Please design the post that carries a doll-sized robot arm over a bench; heights are from the bench top.

At the bottom it stands in a foot with a slot 10.2 mm wide, 10 mm deep and open at the back. The slot's front wall has M3 threads at 6.5 and 26.5 mm. At the top, the arm's back plate lies against the post's front, with M3 threads at 289 and 309 mm. All four bolts come from behind. A strap 28 mm long lies under each pair of heads and bridges the post's width.

The arm weighs 700 g and hangs 83 mm to one side. A child may pull with 10 N, at most 516 mm up. Arm and stand together are limited to 900 g, so keep the post light. We need two a year.

The slot asks for a 10 mm square. A solid bar of that size would weigh 87 g; a tube with 1 mm walls weighs 31 g, so I check whether the tube is strong enough.

The worst place is the upper foot bolt, at 26.5 mm. There the pull bends the post with 10 × 490 = 4900 N mm. With the 3.4 mm holes taken out of front and back wall, the section modulus is about 71 mm³, which gives 69 MPa. The arm's weight, 83 mm to the side, bends it sideways with another 570 N mm and adds 6 MPa at the corners. Those 75 MPa are under half the yield of 6063-T6, which is at least 170 MPa. The straps lead the bolts' pull into the side walls, so the thin back wall isn't dented.

With the 10 N pulling at 516 mm, the tube gives about 4 mm at shoulder height, which I accept.

It is sawn to 322 mm, 13 mm past the top bolt, and the four holes are drilled through both walls in a jig.

The part in build123d (millimetres):

```python
"""Post."""

from build123d import *

SHOULDER_HEIGHT = 300
CLEARANCE = {1.6: 1.8, 2: 2.2, 2.5: 2.7, 3: 3.4}
POST = 10
POST_WALL = 1
POST_TOP = 22
FOOT_SCREWS_AT = 16.5
STRAP_T = 2.5
STRAP_PITCH = 20
POST_SCREWS_AT = -1


def spot(origin, normal, x_dir=None):
    """A place on a face, with z pointing out of the work."""
    return Location(Plane(origin=origin, x_dir=x_dir, z_dir=normal))


def deeper(spots, depth):
    return [s * Pos(0, 0, -depth) for s in spots]


def board_spots(board, holes, height):
    return [board * Pos(x, y, height) for x, y in holes]


PY = (0, 1, 0)
PZ = (0, 0, 1)
STRAP_HOLES = [(STRAP_PITCH / 2, 0), (-STRAP_PITCH / 2, 0)]
STRAP_SEATS = [spot((0, POST / 2, z), PY, PZ) for z in (FOOT_SCREWS_AT, SHOULDER_HEIGHT + POST_SCREWS_AT)]  # on the post's back
FOOT_SCREWS, POST_SCREWS = (board_spots(seat, STRAP_HOLES, STRAP_T) for seat in STRAP_SEATS)
POST_HOLES = deeper(FOOT_SCREWS + POST_SCREWS, STRAP_T)


def half_section(outline, axis="Z"):
    """The face that is revolved for a turned outline."""
    place = {"X": lambda r, h: (h, r, 0), "Y": lambda r, h: (r, h, 0), "Z": lambda r, h: (r, 0, h)}[axis]
    return Face(Wire.make_polygon([place(d / 2, h) for d, h in outline]))


def solid_bar(outline):
    return [(0, outline[0][1]), *outline, (0, outline[-1][1])]


def hole_tool(outline):
    return Solid.revolve(half_section(solid_bar(outline)) if outline[-1][0] else half_section([(0, outline[0][1]), *outline]), 360, Axis.Z)


def through(d, depth):
    return hole_tool([(d, 0), (d, -depth)])


with BuildPart() as post:
    with BuildSketch():
        Rectangle(POST, POST)
        Rectangle(POST - 2 * POST_WALL, POST - 2 * POST_WALL, mode=Mode.SUBTRACT)
    extrude(amount=SHOULDER_HEIGHT + POST_TOP)
    with Locations(*POST_HOLES):
        add(through(CLEARANCE[3], POST), mode=Mode.SUBTRACT)

result = post.part
```
